Two centrifuge covers meet edge to edge, and a gloved hand turns this knob 70 degrees, anticlockwise to open, to latch them or free them. The knob turns on the right cover, with its underside 0.7 mm above it and an M4 spring washer, 9 mm across, round the pivot in that gap; from the pivot, in the latched position, a 4 mm shoulder enters 1.5 mm and continues as an M3 screw, a 3 mm pin of the left cover stands at (-15, 0), a 3 mm stop pin of the right cover stands 8 mm out at 35 degrees, both reaching 2.8 mm into the knob, and a 3 mm lock bolt rises 2.8 mm at (-3, -6). It must draw in a left cover that stands 2 mm ajar, and must let the bolt rise only when latched; 150 are made yearly.

All the functions lie in the underside. A curved groove at 15 mm radius, 3.4 mm wide, catches the left cover's pin. Its outer wall runs out straight at the mouth, so a pin up to about 2.8 mm out still enters and is drawn home. A second groove at 8 mm radius lets the stop pin travel the 70 degrees, with about a degree of play at each end. Both are 3.5 mm deep, 0.7 mm more than the pins reach.

The bolt's hole is 4.2 mm wide and 3.8 mm deep. With the knob more than about 5 degrees from latched, the bolt meets solid metal and cannot rise.

A lobed outline 33 x 22 mm and 17 mm high gives a gloved hand leverage. Aluminium 6061-T6 holds the M3 thread. The lobes are milled from the top, then the grooves and thread from beneath.

CAD program (CadQuery, mm):

```python
"""Latch knob."""

from math import cos, radians, sin
import cadquery as cq

COVER_T = 7
KNOB_AT = (11, -55)
KNOB_H = 17
KNOB_GAP = 0.7
LATCH_R = 15
LATCH_STOP_R = 8
LATCH_TURN = 70
LATCH_GROOVE = 3.4
KNOB_SIDE = [(-19, 11, 8), (-4, 11, 4), (1, 8.5, 4), (5, 10, 3), (9, 7.5, 3.2), (14, 11, 2)]
KNOB_LOBES = [*[(x, -y, r) for x, y, r in KNOB_SIDE], *reversed(KNOB_SIDE)]
LOCK_AT = (8, -61)
BOLT_IN = 2.8
BOLT_WAYS = (3.6, 3.8, 4.2)


def arc_slot(radius, width, start, end):
    def at(r, angle, along=0):
        a = radians(angle)
        return (r * cos(a) - along * sin(a), r * sin(a) + along * cos(a))

    inner, outer, middle = radius - width / 2, radius + width / 2, (start + end) / 2
    return (
        cq.Workplane("XY")
        .moveTo(*at(outer, start))
        .threePointArc(at(outer, middle), at(outer, end))
        .threePointArc(at(radius, end, width / 2), at(inner, end))
        .threePointArc(at(inner, middle), at(inner, start))
        .threePointArc(at(radius, start, -width / 2), at(outer, start))
        .close()
    )


THREAD_PITCH = {2: 0.4, 2.5: 0.45, 3: 0.5, 4: 0.7, 5: 0.8, 6: 1, 8: 1.25}
TAP_DRILL = {2: 1.6, 3: 2.5, 4: 3.3, 5: 4.2, 6: 5, 8: 6.8}


def drill_room(points):
    """Revolves (radius, z) points about z, from the mouth of a hole up to its tip."""
    return cq.Workplane("XZ").polyline([(0, 0), *points]).close().revolve(360, (0, 0), (0, 1))


def plain(d, depth):
    return drill_room([(d / 2, 0), (d / 2, depth), (0, depth + 0.3 * d)])


def tapped(size, length):
    d, depth = TAP_DRILL[size], length + 2 * THREAD_PITCH[size]
    return drill_room([(size / 2, 0), (size / 2, length), (d / 2, length), (d / 2, depth), (0, depth + 0.3 * d)])


SHOULDER_L = 6
SHOULDER_SINK = 3.2
KNOB_RECESS_D, KNOB_RECESS = 6, SHOULDER_SINK + SHOULDER_L - COVER_T - KNOB_GAP
KNOB_GROOVES = [(LATCH_R, 115, 180), (LATCH_STOP_R, -LATCH_TURN / 2, LATCH_TURN / 2)]  # the catch and the stop
KNOB_GROOVE_H = 3.5
KNOB_FLARE = [(-LATCH_R - LATCH_GROOVE / 2, 0), (-LATCH_R, 0), (4 - LATCH_R, 14), (-LATCH_R - LATCH_GROOVE / 2, 14)]

knob = cq.Workplane("XY").polyline([(x, y) for x, y, r in KNOB_LOBES]).close().extrude(KNOB_H)
for x, y, r in KNOB_LOBES:
    knob = knob.edges(cq.selectors.NearestToPointSelector((x, y, KNOB_H / 2))).fillet(r)
knob = knob.faces(">Z").edges().chamfer(1)

for radius, start, end in KNOB_GROOVES:
    knob = knob.cut(arc_slot(radius, LATCH_GROOVE, start, end).extrude(KNOB_GROOVE_H))
knob = knob.cut(cq.Workplane("XY").polyline(KNOB_FLARE).close().extrude(KNOB_GROOVE_H))

knob = knob.cut(cq.Workplane("XY").circle(KNOB_RECESS_D / 2).extrude(KNOB_RECESS))
knob = knob.cut(tapped(3, 9).translate((0, 0, KNOB_RECESS)))
knob = knob.cut(plain(BOLT_WAYS[2], BOLT_IN + 1).translate((LOCK_AT[0] - KNOB_AT[0], LOCK_AT[1] - KNOB_AT[1], 0)))

result = knob
```
